This cover closes the electronics tub of a garden robot and carries its controls. Datum: ground under the rear axle's middle, y aft, z up, mm.
- Tub rim: 256 × 456, corner radius 45, centred at y = −110, z = 136. Fixing points at (±62, −349), (±139, −250), (±139, −150), (±139, −55), (±139, 55), (±70, 129).
- Height dial: 11 mm spindle at y = −170, turning ±72°, with two sprung 5 mm balls 26.3 mm from its axis. Torque 2 N m.
- Stop button: two 6 mm pins at (±14, −15), 5 mm travel, 200 N. A 6 mm magnet at (0, −27) works a sensor inside.
- Window 78 × 24 at y = −100; four 9 mm keys, 16 apart, at y = −72.
- Board 100 × 132 at (0, −50, 174), with 3.2 mm screw holes at (±45, −111), (±41, −72) and (±45, 11), and a 14.5 mm opening round each of the button's pins.
- Four M6 shell mounts at (±104, −186) and (±104, 62), feet at z = 150.
- Two M3 rain pins at (±9, 32).
- Air must pass; rain, hose water and sun must not harm it.
- Yearly need: 20,000.

Sun and hose water fall on this piece, so it is moulded in ASA, with 3 mm walls. A deck at z = 150 carries the shell mounts, and a console at z = 188 lifts the controls above it. Side walls lean 5°, which frees the core.

- Openings are kept closed where possible. The mounts' bosses are blind, and the magnet moves in a closed well, so its sensor works through the wall.
- The button's pins run in guides 46 mm long, so a press at one edge doesn't cock it. Their lower ends form pockets for plugs.
- Two 8.8 mm towers hold the detent springs and also stop the dial at both ends of its turn, so no extra stops are needed.
- A chimney with two grille bars carries the breather filter 9 mm above the deck, clear of standing water.
- Screw ears stand outside the seal. A lip under the rim centres the lid in the tub.

The model, in build123d:

```python
"""Chassis lid."""

import math
from build123d import *

WALL = 3
CLEAR = 3.9
SMALL_PILOT, SMALL_BOSS_D = 2.3, 6.5  # for 2.9 mm thread-forming screws
TUB_W = 256
TUB_FRONT = -338
TUB_REAR = 118
TUB_R = 45
TUB_Y, TUB_L = (TUB_FRONT + TUB_REAR) / 2, TUB_REAR - TUB_FRONT
RIM_Z = 136
FLANGE = 8
LID_EARS = [(62, -349, -90), (139, -250, 0), (139, -150, 0), (139, -55, 0), (139, 55, 0), (70, 129, 90)]
DECK_Z, CONSOLE_Z = 150, 188
CONSOLE_W, CONSOLE_FRONT, CONSOLE_REAR, CONSOLE_R = 162, -252, 62, 44
POSTS = [(104, -186), (104, 62)]
POST_THREAD = 6
POST_STUD = 8
VENT_Y = 88
VENT = (60, 20)
VENT_TOP = 159
HOOD_Z = 166
HOOD_SCREWS = (-40, 40)
BOARD_T = 1.6
PANEL_AT = (0, -50, 176 - BOARD_T)
PANEL_HOLES = [(-45, -61), (45, -61), (-41, -22), (41, -22), (-45, 61), (45, 61)]
CUTTER_Y = -170
SPINDLE_D = 11
SPINDLE_SEAT = 196
DETENT_R = 26.3
DETENT_Z = 200
DETENT_TOWER_D = 8.8
DETENTS = [(0, CUTTER_Y + side * DETENT_R) for side in (1, -1)]
DIAL_D = 72
TICKS = 10
DISPLAY, DISPLAY_Y, WINDOW_T = (78, 24), -100, 1.5
KEYS_Y, KEYS_X, KEY_D = -72, (-24, -8, 8, 24), 9
MAT = (68, 20)
STOP_TRAVEL = 5
STOP_PINS = [(-14, -15), (14, -15)]
STOP_MAGNET = (0, -27)
STOP_PIN_D = 6
STOP_MAGNET_Z = 185.8
STOP_GUIDE = (166, 212)
STOP_PLUG_Z = 154
RAIN_Y = 32
SEAL_WASHER_T = 0.8
RAIN_PINS = [(-9, RAIN_Y), (9, RAIN_Y)]
UP = Vector(0, 0, 1)


def tan(degrees):
    return math.tan(math.radians(degrees))


def polar(r, degrees, y=0):
    return r * math.cos(math.radians(degrees)), y + r * math.sin(math.radians(degrees))


def paired(places):
    """Each place on the left and on the right; a direction at its end is mirrored too."""
    return [p if side > 0 else (-p[0], *p[1:-1], 180 - p[-1] if len(p) > 2 else p[-1]) for p in places for side in (1, -1)]


def peg(d, z0, z1, at=(0, 0), draft=0.6):
    """A round post, or the core of a hole: d across at z0, narrowing toward z1."""
    plane = Plane((*at, z0), x_dir=(1, 0, 0), z_dir=(0, 0, z1 - z0))
    if not draft:
        return Solid.make_cylinder(d / 2, abs(z1 - z0), plane)
    return Solid.make_cone(d / 2, d / 2 - abs(z1 - z0) * tan(draft), abs(z1 - z0), plane)


def drafted(face, z0, z1, draft):
    """A face of the XY plane, run from z0 to z1 and narrowing on its way."""
    face, way = face if face.normal_at().Z > 0 else -face, UP * abs(z1 - z0)
    body = Solid.extrude_taper(face, way, draft) if draft else Solid.extrude(face, way)
    return (body if z1 > z0 else body.mirror(Plane.XY)).translate(UP * z0)


def block(w, l, r, z0, z1, at=(0, 0), draft=1.0):
    """A box with round corners: w by l at z0, narrowing toward z1."""
    with BuildSketch() as plan:
        RectangleRounded(w, l, r)
    return drafted(plan.sketch.face(), z0, z1, draft).translate((*at, 0))


def rib(a, b, z0, z1, t=2.0, draft=0.6):
    """A drafted rib from a to b, t thick at its root z0."""
    a, b = Vector(a), Vector(b)
    side = UP.cross(b - a).normalized() * t / 2
    return drafted(Face(Wire.make_polygon([a - side, b - side, b + side, a + side])), z0, z1, draft)


def band(w, l, r, t, z0, z1, at=(0, 0)):
    """An upright ring t wide, inside a rectangle with round corners."""
    return block(w, l, r, z0, z1, at, 0) - block(w - 2 * t, l - 2 * t, r - t, z0, z1, at, 0)


def turned(profile, at=(0, 0)):
    """A body of revolution about an upright axis, from (r, z) corners."""
    return Solid.revolve(Face(Wire.make_polygon([(r, 0, z) for r, z in profile])), 360, Axis.Z).translate((*at, 0))


def flange_outline(z0, z1, draft):
    """The rim of tub and lid, with its screw ears."""
    with BuildSketch() as plan:
        with Locations((0, TUB_Y)):
            RectangleRounded(TUB_W + 2 * FLANGE, TUB_L + 2 * FLANGE, TUB_R + FLANGE)
        for x, y, way in paired(LID_EARS):
            with Locations(Location((x, y), way) * Pos(-4, 0)):
                RectangleRounded(20, 12, 4)
    return drafted(plan.sketch.face(), z0, z1, draft)


def lid_room(less):
    """The lid's deck and console, drawn in by less."""
    size = (TUB_W - 7 - 2 * less, TUB_L - 7 - 2 * less, TUB_R - 3.5 - less)
    console = (CONSOLE_W - 2 * less, CONSOLE_REAR - CONSOLE_FRONT - 2 * less, CONSOLE_R - less)
    with BuildPart() as room:
        add(block(*size, RIM_Z, DECK_Z - less, (0, TUB_Y), 5))
        add(block(*console, DECK_Z - less, CONSOLE_Z - less, (0, (CONSOLE_REAR + CONSOLE_FRONT) / 2), 5))
        fillet([e for z in (DECK_Z, CONSOLE_Z) for f in room.faces().filter_by(Plane.XY).filter_by_position(Axis.Z, z - less - 0.1, z - less + 0.1) for e in f.outer_wire().edges()], 4.5 - less)
    return room.part


def vent_way(more):
    return block(VENT[0] + 2 * more, VENT[1] + 2 * more, 2 + more, DECK_Z - WALL, VENT_TOP, (0, VENT_Y))


dial, under = (0, CUTTER_Y), CONSOLE_Z - WALL
room, outside = lid_room(WALL), lid_room(0)
with BuildPart() as lid:
    add([flange_outline(RIM_Z, RIM_Z + WALL, 1), outside])
    # Lip that centres it in the tub
    add(block(TUB_W - 6.8, TUB_L - 6.8, TUB_R - 3.4, RIM_Z, RIM_Z - 3, (0, TUB_Y), 5))
    add([room, block(TUB_W - 13, TUB_L - 13, TUB_R - 6.5, RIM_Z, RIM_Z - 3, (0, TUB_Y), 0)], mode=Mode.SUBTRACT)
    # Dial bearing, and the detents' towers, which are also the dial's stops
    add([peg(SPINDLE_D + 7.6, under + 1, SPINDLE_SEAT, dial), *(peg(DETENT_TOWER_D, under + 1, DETENT_Z - 0.8, at) for at in DETENTS)])
    add([peg(SPINDLE_D + 0.45, under, SPINDLE_SEAT, dial), peg(SPINDLE_D + 2.4, SPINDLE_SEAT - 2.1, SPINDLE_SEAT, dial, 0), *(peg(5.4, DETENT_Z, CONSOLE_Z, at) for at in DETENTS)], mode=Mode.SUBTRACT)
    # Height ticks, and the drip ridge ahead of the display
    add([rib(polar(DIAL_D / 2 + 1.5, a, CUTTER_Y), polar(DIAL_D / 2 + 6.5, a, CUTTER_Y), under + 1, CONSOLE_Z + 0.6, 2.4) for a in range(90, 450, 360 // TICKS)])
    add(block(70, 2.4, 1, under + 1, CONSOLE_Z + 1.2, (0, DISPLAY_Y - 19)))
    add(block(*DISPLAY, 4, CONSOLE_Z, CONSOLE_Z - WINDOW_T, (0, DISPLAY_Y), 0), mode=Mode.SUBTRACT)
    add(block(DISPLAY[0] - 14, DISPLAY[1] - 7, 2, CONSOLE_Z, under, (0, DISPLAY_Y), 0), mode=Mode.SUBTRACT)
    # Guides of the stop button's pins, which reach down through the display board and end in plugged pockets
    (foot, top), bore = STOP_GUIDE, STOP_PIN_D / 2 + 0.15
    for at in STOP_PINS:
        add([peg(12.4, under + 1, top, at), peg(13.1, under + 1, STOP_PLUG_Z, at)])
        add(turned([(0, STOP_PLUG_Z), (4.55, STOP_PLUG_Z), (4.42, foot), (bore + 0.25, foot), (bore, top - 2.5), (bore, top), (0, top)], at), mode=Mode.SUBTRACT)
    # Chimney of the breather, with a grille under its filter and two bosses for its hood
    add([block(VENT[0] + 2 * WALL, VENT[1] + 2 * WALL, 5, DECK_Z - 1, VENT_TOP, (0, VENT_Y)), *(peg(SMALL_BOSS_D, HOOD_Z, DECK_Z - 1, (x, VENT_Y), -0.6) for x in HOOD_SCREWS)])
    add([vent_way(0), *(peg(SMALL_PILOT + 0.05, HOOD_Z, HOOD_Z - 11, (x, VENT_Y), 0.3) for x in HOOD_SCREWS)], mode=Mode.SUBTRACT)
    add([peg(3.6, DECK_Z - WALL, HOOD_Z - 13.5, (x, VENT_Y)) for x in HOOD_SCREWS], mode=Mode.SUBTRACT)
    add([rib((x, VENT_Y - VENT[1] / 2 - 1), (x, VENT_Y + VENT[1] / 2 + 1), VENT_TOP, VENT_TOP - 5) for x in (-VENT[0] / 6, VENT[0] / 6)])
    # A closed well lets the button's magnet down to the board; its collar keeps rain out
    well_floor = STOP_MAGNET_Z - STOP_TRAVEL - 0.5
    add([peg(15.4, under + 1, well_floor - 2, STOP_MAGNET), peg(15.4, under + 1, CONSOLE_Z + 4, STOP_MAGNET)])
    add(peg(11.2, CONSOLE_Z + 4, well_floor, STOP_MAGNET), mode=Mode.SUBTRACT)
    # Groove that squeezes the keypad's rim by a fifth, blind bosses of the shell's posts
    add(band(MAT[0] - 0.8, MAT[1] - 0.8, 3.6, 1.6, under, under + 1.8, (0, KEYS_Y)), mode=Mode.SUBTRACT)
    add([peg(POST_THREAD + 7.4, DECK_Z - 2, DECK_Z - POST_STUD - 3.5, at) for at in paired(POSTS)])
    add([peg(POST_THREAD + 1, DECK_Z, DECK_Z - POST_STUD - 1.2, at, 0) for at in paired(POSTS)], mode=Mode.SUBTRACT)
    # Recesses of the rain pins' seals, ribs that hold their nuts, bosses of the display board
    add([peg(5, CONSOLE_Z, CONSOLE_Z - SEAL_WASHER_T, at, 0) for at in RAIN_PINS], mode=Mode.SUBTRACT)
    add([rib((-13, RAIN_Y + y), (13, RAIN_Y + y), under + 1, under - 2.5, 1.6) for y in (-3.75, 3.75)])
    bosses = [(x, PANEL_AT[1] + y) for x, y in PANEL_HOLES]
    add([peg(SMALL_BOSS_D, under + 1, PANEL_AT[2] + BOARD_T, at) for at in bosses])
    add([peg(SMALL_PILOT + 0.05, PANEL_AT[2] + BOARD_T, under + 0.5, at, 0.3) for at in bosses], mode=Mode.SUBTRACT)
    holes = [(CLEAR, RIM_Z, (x, y)) for x, y, _ in paired(LID_EARS)]
    holes += [(KEY_D + 0.6, under, (x, KEYS_Y)) for x in KEYS_X] + [(3.1, under, at) for at in RAIN_PINS]
    add([peg(d, z, z + WALL, at, 0) for d, z, at in holes], mode=Mode.SUBTRACT)

result = lid.part
```
